Design the middle of a tube fitting for inert gas at up to 703 bar to 149 °C, and 675 bar at 204 °C. Datum is the weld plane at its front end.

- **0 mm:** butt weld to a 316/316L neck, 8.1 mm outside, 4.6 mm bore. The weld is annealed.
- **5.6 mm:** the part must stop a sliding nut with an 8.7 mm hole, chamfered 0.2 mm.
- **14.0 mm:** stop for a 6.35 ±0.13 mm tube from the far end.
- **20.15 mm:** nose of a soft ferrule at finger tight, 7.1 mm across, with a cone 17° to the axis. The nose must touch first.
- **Tube nut:** female 7/16-20 UNF, threaded 8.4 mm deep. Its mouth is at 16.5 mm and moves to 14.9 mm on tightening. The part must not bottom in that thread.

A wrench holds this part against 14 N·m. The tube pulls with 2.2 kN. Quantity: 3,000 a year.

I use cold-drawn 1/2 in hexagon in dual-certified 316/316L. It welds to the neck, its 12.7 mm flats serve the wrench as drawn, and it is the next bar size over the 11.11 mm thread. Cone, socket and thread are turned in one chucking to share an axis.

- **Seat:** 20° to the axis and 8.3 mm at the mouth. It is steeper than the ferrule's 17°, so the nose touches first.
- **Socket:** 6.5 mm, which takes the largest tube, 6.48 mm.
- **Length:** 21.8 mm. The tightened nut covers 6.9 mm of it, leaving 1.5 mm of nut thread spare.
- **Thread relief:** 9.3 mm in diameter, 2.5 mm wide, for tool run-out.

The weak ring is where the socket begins, 9.3 mm over 6.5 mm. At 703 bar its combined stress is √3 × 70.3 × 9.3²/(9.3² − 6.5²) = 238 MPa. At 204 °C and 675 bar it is 229 MPa. Annealed 316 yields at 205 MPa cold, about 160 MPa at 149 °C and 148 MPa at 204 °C, so the part depends on the drawn bar's extra strength, most of all when hot. Burst tests must confirm it, with the strength lost to heat allowed for.

The weld neck, 8.1 mm over 4.6 mm, is annealed and has none of that extra strength. By the same sum its bore reaches 180 MPa at 149 °C and 173 MPa at 204 °C, so its inner skin yields when hot. The whole wall would yield only at a pressure of 2/√3 × 160 × ln(8.1/4.6) = 105 MPa at 149 °C, and 97 MPa at 204 °C, against 70.3 and 67.5 MPa in service, so the neck holds.

The model, in build123d:

```python
"""Body."""

from math import radians, tan
from build123d import *

LENGTH = 44.2  # from the front of the part welded on to the end of the finger-tight tube nut
BORE = 4.6  # reamed through the weld
TUBE_BORE = 6.5  # for 6.35 +-0.13 tube to ASTM A269
INSERTION = 15.2  # tube nut end to tube stop
BODY_CONE = 15
CORNER_R = 0.5  # of cold-drawn hexagon bar
NECK_D = 8.1
GLAND_LEN = 15.0  # the part welded on, from its front to the weld plane
BODY_AF, BODY_HEX = 12.7, 5.9
BODY_LAND = 12.3
BODY_END = 10.3  # hexagon to mouth
BODY_NECK = 5.6
NECK_FILLET = 0.5
TUBE_THREAD = 11.11
RELIEF_D, RELIEF_LEN = 9.3, 2.5
CONE_D, CONE_ANGLE = 8.3, 20  # ferrule seat


def rise(d_large, d_small, angle):
    """Length of a cone between two diameters, at an angle from the end face."""
    return (d_large - d_small) / 2 * tan(radians(angle))


BODY_LEN = BODY_NECK + BODY_HEX + BODY_END
TUBE_STOP = LENGTH - INSERTION - GLAND_LEN


def section(*points):
    """Half section about Z through (diameter, z) points."""
    with BuildSketch(Plane.XZ) as half:
        with BuildLine():
            Polyline([(d / 2, z) for d, z in points], close=True)
        make_face()
    return half.sketch


def hexagon(af, length, land_d, angle):
    """Hexagon bar from z = 0, its corners coned down to a round land at each end."""
    over = 1.2 * af
    cone = rise(over, land_d, angle)
    with BuildPart() as bar:
        with BuildSketch() as outline:
            RegularPolygon(af / 2, 6, major_radius=False)
            fillet(outline.vertices(), CORNER_R)
        extrude(amount=length)
        revolve(section((0, 0), (land_d, 0), (over, cone), (over, length - cone), (land_d, length), (0, length)),
                mode=Mode.INTERSECT)
    return bar.part


def rim(piece, d, z):
    """The circular edge of that diameter at that height."""
    return piece.edges().filter_by(GeomType.CIRCLE).filter_by(
        lambda e: abs(2 * e.radius - d) < 0.01 and abs(e.arc_center.Z - z) < 0.01)


hex_end = BODY_NECK + BODY_HEX
lead = rise(TUBE_THREAD, RELIEF_D, 45)
with BuildPart() as body:
    # weld neck, relief, thread
    revolve(section((0, 0), (NECK_D, 0), (NECK_D, hex_end), (RELIEF_D, hex_end),
                    (RELIEF_D, hex_end + RELIEF_LEN), (TUBE_THREAD, hex_end + RELIEF_LEN + lead),
                    (TUBE_THREAD, BODY_LEN - lead), (RELIEF_D, BODY_LEN), (0, BODY_LEN)))
    with Locations((0, 0, BODY_NECK)):
        add(hexagon(BODY_AF, BODY_HEX, BODY_LAND, BODY_CONE))
    fillet(rim(body, NECK_D, BODY_NECK) + rim(body, RELIEF_D, hex_end), NECK_FILLET)
    # bore, tube socket, ferrule seat
    revolve(section((0, 0), (BORE, 0), (BORE, TUBE_STOP), (TUBE_BORE, TUBE_STOP),
                    (TUBE_BORE, BODY_LEN - rise(CONE_D, TUBE_BORE, 90 - CONE_ANGLE)),
                    (CONE_D, BODY_LEN), (0, BODY_LEN)), mode=Mode.SUBTRACT)

result = body.part
```
